- Carries a gearbox and pinion shaft beside a gantry's vertical rack; needs 1 mm of adjustment toward the rack.
- Datum: shaft axis at the gearbox face; x toward the rack, y down, z toward the pinion.
- Gearbox: 70 mm pilot, 2.5 mm long; four M8 on an 85 mm circle, at 45°. Its input flange, 120 mm across and centred on x = 50, z = −43.5, overhangs the mount from above as far as z = 16.5.
- Bearing 6005 (47 × 12 mm) at z = 42 to 54; it must float axially. Shaft collar 31 mm.
- Pinion hub starts at z = 60.
- Base plate at y = 67, with M8 threads at (x, z) = (−60, 14), (−60, 43), (60, 25). Two 6 mm dowels stand 8 mm high at (±35, 28).
- An M6 draw screw comes from a block at x = 78, at y = 56, z = 39.
- Peak tooth force at z = 83, radius 29.7 mm: 2,400 N vertical, 930 N away from the rack, 850 N axial. The gearbox supports the shaft at z = −43.5.
- Twelve a year, indoors.

The bearing carries more than the tooth force, because the pinion overhangs it: 2,570 × 126.5 / 91.5 = 3.6 kN, or 3.7 kN with the tilt from the axial force. Its seat must also be true to the gearbox pilot. So I mill pilot and seat from the same side, in one set-up, from solid 6061-T6. Over 47 × 12 mm the pressure is 7 N/mm².

The seat runs 1 mm past the bearing at each end, which lets the outer ring slide. A 2 mm lip closes its far end.

The body is 57 mm deep, 3 mm short of the pinion hub. An 80 mm tower holds the bores, and a foot 150 mm wide and 35 mm high takes the base screws. Gearbox screw heads are sunk 20 mm.

Base holes of 10 mm let the M8 screws shift 1 mm either way. The dowels run in slots along x, so the mount slides toward the rack without turning. An M6 thread in the foot's end takes the draw screw.

The model, in FreeCAD:

```python
"""Z mount."""

from math import cos, radians, sin

import FreeCAD as App
import Part
from FreeCAD import Vector

PITCH = {3: 0.5, 4: 0.7, 5: 0.8, 6: 1, 8: 1.25, 10: 1.5, 12: 1.75}
CORE = {4: 3.3, 5: 4.2, 6: 5, 8: 6.8, 10: 8.5, 12: 10.2}
CLEAR = {3: 3.4, 4: 4.5, 5: 5.5, 6: 6.6, 8: 9, 10: 11, 12: 13.5}
SINK = {6: 11, 8: 14, 12: 20}
RUN_OUT = 4  # pitches of core hole under a blind thread
LEAD_IN = 0.5
DOWEL_SLIP = 0.02
GUIDE_DOWEL = (6, 20)
DOWEL_SLOT_DEPTH = 9
SLIP_D = GUIDE_DOWEL[0] + DOWEL_SLIP
GEARBOX_PILOT = 70
GEARBOX_CIRCLE = 85
MOUNT_T = 57
TOWER = 80
MOUNT_R = 8.5
MOUNT_HOLE = 10
MOUNT_SINK = 20
PILOT_DEPTH, RELIEF_D, RELIEF_DEPTH, LIP_D = 3, 48, 41, 42
BEARING_D, BEARING_W, BEARING_Z = 47, 12, 42  # 6005
BEARING_FLOAT = 1  # the gearbox locates the shaft, so the outer ring slides in an H7 seat
Z_AXIS_H = 67
Z_BASE_L = 150
Z_BASE_H = 35
Z_BASE_SCREWS, Z_DRAW = [(-60, 14), (-60, 43), (60, 25)], 39  # the third screw and the draw screw stand clear of the input flange
Z_BASE_DOWELS, Z_BASE_SLOT = [(-35, 28), (35, 28)], 18  # in slots, so that the mount slides only toward the rack
DRAW_H = 11


def bolt_circle(d, start=45, count=4):
    return [(d / 2 * cos(radians(start + 360 * k / count)), d / 2 * sin(radians(start + 360 * k / count))) for k in range(count)]


def drilled(d, depth, origin, into):
    return Part.makeCylinder(d / 2, depth, origin, into)


def tapped(d, depth, origin, into):
    """A blind thread with its core hole."""
    return [drilled(d, depth, origin, into), drilled(CORE[d], depth + RUN_OUT * PITCH[d], origin, into)]


def counterbored(d, sink, depth, origin, into):
    return [drilled(CLEAR[d], depth, origin, into), drilled(SINK[d], sink, origin, into)]


DRAW_THREAD = 14


def mount_bores():
    """The gearbox's pilot, the seat of the 6005 bearing behind a lip, and the gearbox's four screws"""
    seat_end = BEARING_Z + BEARING_W + BEARING_FLOAT
    profile = [
        (0, 0),
        (GEARBOX_PILOT / 2 + LEAD_IN, 0),
        (GEARBOX_PILOT / 2, LEAD_IN),
        (GEARBOX_PILOT / 2, PILOT_DEPTH),
        (RELIEF_D / 2, PILOT_DEPTH),
        (RELIEF_D / 2, RELIEF_DEPTH),
        (BEARING_D / 2, RELIEF_DEPTH + LEAD_IN),
        (BEARING_D / 2, seat_end),
        (LIP_D / 2, seat_end),
        (LIP_D / 2, MOUNT_T),
        (0, MOUNT_T),
        (0, 0),
    ]
    face = Part.Face(Part.makePolygon([Vector(r, 0, z) for r, z in profile]))
    bores = [face.revolve(Vector(0, 0, 0), Vector(0, 0, 1), 360)]
    for x, y in bolt_circle(GEARBOX_CIRCLE):
        bores += counterbored(8, MOUNT_SINK, MOUNT_T, Vector(x, y, MOUNT_T), Vector(0, 0, -1))
    return bores


def z_mount_outline():
    step = Z_AXIS_H - Z_BASE_H
    t, b, r = TOWER / 2, Z_BASE_L / 2, MOUNT_R
    k = r * (1 - cos(radians(45)))
    right = [Vector(t, -t, 0), Vector(t, step - r, 0), Vector(t + r, step, 0), Vector(b, step, 0), Vector(b, Z_AXIS_H, 0)]
    left = [Vector(-p.x, p.y, 0) for p in right]
    edges = [
        Part.LineSegment(left[0], right[0]).toShape(),
        Part.LineSegment(right[0], right[1]).toShape(),
        Part.Arc(right[1], Vector(t + k, step - k, 0), right[2]).toShape(),
        Part.LineSegment(right[2], right[3]).toShape(),
        Part.LineSegment(right[3], right[4]).toShape(),
        Part.LineSegment(right[4], left[4]).toShape(),
        Part.LineSegment(left[4], left[3]).toShape(),
        Part.LineSegment(left[3], left[2]).toShape(),
        Part.Arc(left[2], Vector(-t - k, step - k, 0), left[1]).toShape(),
        Part.LineSegment(left[1], left[0]).toShape(),
    ]
    return Part.Face(Part.Wire(edges))


def dowel_slot(x, z):
    r = SLIP_D / 2
    h = Z_BASE_SLOT / 2
    y = Z_AXIS_H
    a, b = Vector(x - h + r, y, z - r), Vector(x + h - r, y, z - r)
    c, d = Vector(x + h - r, y, z + r), Vector(x - h + r, y, z + r)
    wire = Part.Wire([
        Part.LineSegment(a, b).toShape(),
        Part.Arc(b, Vector(x + h, y, z), c).toShape(),
        Part.LineSegment(c, d).toShape(),
        Part.Arc(d, Vector(x - h, y, z), a).toShape(),
    ])
    return Part.Face(wire).extrude(Vector(0, -DOWEL_SLOT_DEPTH, 0))


def make_z_mount():
    mount = z_mount_outline().extrude(Vector(0, 0, MOUNT_T))
    cuts = mount_bores()
    for x, z in Z_BASE_SCREWS:
        cuts.append(drilled(MOUNT_HOLE, Z_BASE_H, Vector(x, Z_AXIS_H, z), Vector(0, -1, 0)))
    for x, z in Z_BASE_DOWELS:
        cuts.append(dowel_slot(x, z))
    cuts += tapped(6, DRAW_THREAD, Vector(Z_BASE_L / 2, Z_AXIS_H - DRAW_H, Z_DRAW), Vector(-1, 0, 0))
    for tool in cuts:
        mount = mount.cut(tool)
    return mount.removeSplitter()


result = make_z_mount()
Part.show(result)
```
